The long section of a coffin lid sags if someone sits on it. Put a support under it at hip height, bearing on both side walls.

Lengths run from the shoulder line toward the foot. With the lid closed, the support is centred at 470 mm. There the walls' inner faces are 505 mm apart, and each closes in at 6°. Each wall has a notch in its inner top edge, from 431 to 582 mm, 15 mm deep and 25.3 mm high, its two lower corners rounded to a 6 mm radius. The lid's underside is level with the walls' top.

To open, the lid slides 77 mm toward the foot and then lifts. The support moves with it and should reach the notch's end just then. Load: 1,000 N at mid-span. The person inside lies below, so keep it shallow and kind to the touch. 150 a year.

Depth is the scarce thing, so I use what the notches allow: 25 mm. At 70 mm wide, a pine batten under 1,000 N over about 511 mm sees roughly 19 MPa, which is fair for sound, straight-grained stock.

The width also sets the travel. With its centre at 470 mm, the batten's foot-side edge is at 505 mm, and after 77 mm it meets the notch's end at 582 mm.

Its ends are sawn at 6° to follow the walls, 524 mm long on the shoulder side and 510 mm on the other. Closed, each end bears 6 mm into its notch. Sliding toward the narrower foot adds 77 × sin 6° = 8 mm, so it reaches 14 mm of the 15 mm depth and keeps 1 mm free when the lid is centred.

The two lower long edges have 6 mm chamfers, which also clear the notches' rounded corners. The top stays flat for gluing to the lid.

The part in CadQuery (millimetres):

```python
"""Hip batten. Its top is at z = 0; its ends follow the walls, and it narrows toward -y."""

from math import cos, radians, sin, tan
import cadquery as cq

FOOT_LENGTH, FOOT_ANGLE = 1436, 6
WIDTH = 660  # over the walls; with its handles in or out it enters a standard 762 (30 in) burial vault
WALL = 28
OVERHANG = 3
RUNNER_W = 14
RUNNER_SEAT = 5
BATTEN_W, BATTEN_T, BATTEN_PITCH, BATTEN_CHAMFER, BATTEN_BITE = 70, 25, 420, 6, 6  # two bear the long section from wall to wall
NOTCH_L = 152
LID_CLEAR = 2


def slope(angle):
    return tan(radians(angle))


def slant(size, angle):
    return size / cos(radians(angle))


def outer(run):
    """From the centre line to the outside of the wall, at a distance from the shoulder."""
    return WIDTH / 2 - run * slope(FOOT_ANGLE)


def inner(run):
    return outer(run) - slant(WALL, FOOT_ANGLE)


def row(count, pitch):
    return [(i - (count - 1) / 2) * pitch for i in range(count)]


def lid_travel():
    """So far out, a section's rims are clear of the runners, and it lifts off."""
    return round((RUNNER_W - RUNNER_SEAT - OVERHANG + LID_CLEAR) / sin(radians(FOOT_ANGLE)))


def batten_run(n):
    """From the shoulder to batten n, which meets the end of its notch as the section ends its travel."""
    angle = radians(FOOT_ANGLE)
    stop = (row(2, BATTEN_PITCH)[n] + NOTCH_L / 2) * cos(angle) - WALL * sin(angle)
    return FOOT_LENGTH / 2 + stop - lid_travel() - BATTEN_W / 2


n = 0

reach = inner(batten_run(n) - BATTEN_W / 2) + slant(BATTEN_BITE, FOOT_ANGLE)
narrow = reach - BATTEN_W * slope(FOOT_ANGLE)

result = (
    cq.Workplane("XY")
    .polyline([
        (-narrow, -BATTEN_W / 2),
        (narrow, -BATTEN_W / 2),
        (reach, BATTEN_W / 2),
        (-reach, BATTEN_W / 2),
    ])
    .close()
    .extrude(-BATTEN_T)
    .faces("<Z")
    .edges("|X")
    .chamfer(BATTEN_CHAMFER)
)
```
